- Side wall of a free-standing operator's console. Two of them, 596 mm apart inside, set the shape of the sheets between them.
- Datum: the front lower corner on the floor; sizes run back and up.
- The sloping front sheet carries a touch panel, 400 wide and 270 high, and below it a row of 22 mm push buttons. The stop button's head is 40 mm wide.
- The operator stands, and looks slightly down at the panel.
- A flat, upright door, 596 mm wide, closes the back over nearly its full height. It is screwed only at top and bottom, to 50 mm lips on the sheets between the walls.
- The base is anchored to the floor. Room: 600 mm deep, 1,500 mm high.
- Load: people lean on it.
- Workshop dust. 80 a year.

The wall's front edge decides how the console works. I lean the panel's edge back 24° from upright and make it 510 mm long, from 925 to 1,390 mm above the floor. With the screen 300 mm up that slope, its centre is at about 1.2 m. A button row 75 mm up the slope sits near 1.0 m, with 70 mm between the stop button's head and the screen.

Below the panel the edge comes forward to 80 mm behind the datum, and near the floor it comes forward again to a foot 90 mm high. The back is straight, 540 mm behind the datum at the lips, so that a flat door can close it.

The wall is 2 mm DC01, laser-cut, without holes, and folded once, along the back. The sheets between the walls are welded to it and stiffen it, except along the back, and one blank serves both sides: it is folded one way for the operator's left, which the program draws, and the other way for the right.

A plain back edge isn't good enough: it runs free for 1,290 mm between the lips, so that a person who leans on it bends it by centimetres, and the door ends level with the walls' inner faces, laps neither and lets dust in. So I fold a 40 mm flange inward along this edge, from 55 to 1,335 mm above the floor. With 40 mm of the wall it makes an angle with a second moment of area of 24,800 mm⁴ and a section modulus of 850 mm³. A push of 300 N at mid-height then bends the edge by 300 × 1,290³ / (48 × 210,000 × 24,800) = 2.6 mm. The stress is 300 × 1,290 / (4 × 850) = 114 N/mm², and DC01 can be counted on for 140. A 30 mm flange would reach about 200, and could stay bent.

The door laps each flange by 38 mm. The flange's outer face is 537 mm behind the datum, which leaves 3 mm for a sealing strip between it and the door, while the door still lies flat on the lips. The strip is magnetic and runs from lip to lip: the steel door, held only at top and bottom, is too limp to squeeze a soft one. A 2 mm notch at each end of the fold keeps the sheet from tearing, and is filled with sealant after painting.

CAD program (CadQuery, mm):

```python
"""Console side."""

import cadquery as cq

SKIN = 2
CONSOLE_D = 540
CONSOLE_TOE = ((0, 90), (80, 150))
CONSOLE_FRONT = ((80, 150), (80, 860), (170, 925), (380, 1390), (CONSOLE_D, 1390), (CONSOLE_D, 1340))
FLANGE, FLANGE_X, FLANGE_Y = 40, 537, (55, 1335)  # along the back edge, between the lips: width, outer face, ends
BEND_X = FLANGE_X - 2 * SKIN  # where the fold begins; its inside radius = thickness
NOTCH, NOTCH_X = 2, BEND_X - SKIN  # at each end of the fold: width, and how far forward it reaches

low, high = FLANGE_Y

side = (
    cq.Workplane("XY")
    .polyline([(0, 0), *CONSOLE_TOE, *CONSOLE_FRONT[1:-1], (CONSOLE_D, 0)])
    .close()
    .extrude(SKIN)
)
notch = (
    cq.Workplane("XY", origin=(NOTCH_X, low - NOTCH, 0))
    .box(CONSOLE_D - NOTCH_X, high - low + 2 * NOTCH, SKIN, centered=False)
)
flange = (  # the flange, folded for the left wall; the right one is folded the other way
    cq.Workplane("XZ", origin=(0, high, 0))
    .moveTo(NOTCH_X, 0)
    .lineTo(BEND_X, 0)
    .tangentArcPoint((FLANGE_X, 2 * SKIN), relative=False)
    .lineTo(FLANGE_X, FLANGE)
    .lineTo(FLANGE_X - SKIN, FLANGE)
    .lineTo(FLANGE_X - SKIN, 2 * SKIN)
    .tangentArcPoint((BEND_X, SKIN), relative=False)
    .lineTo(NOTCH_X, SKIN)
    .close()
    .extrude(high - low)
)

result = side.cut(notch).union(flange)
```
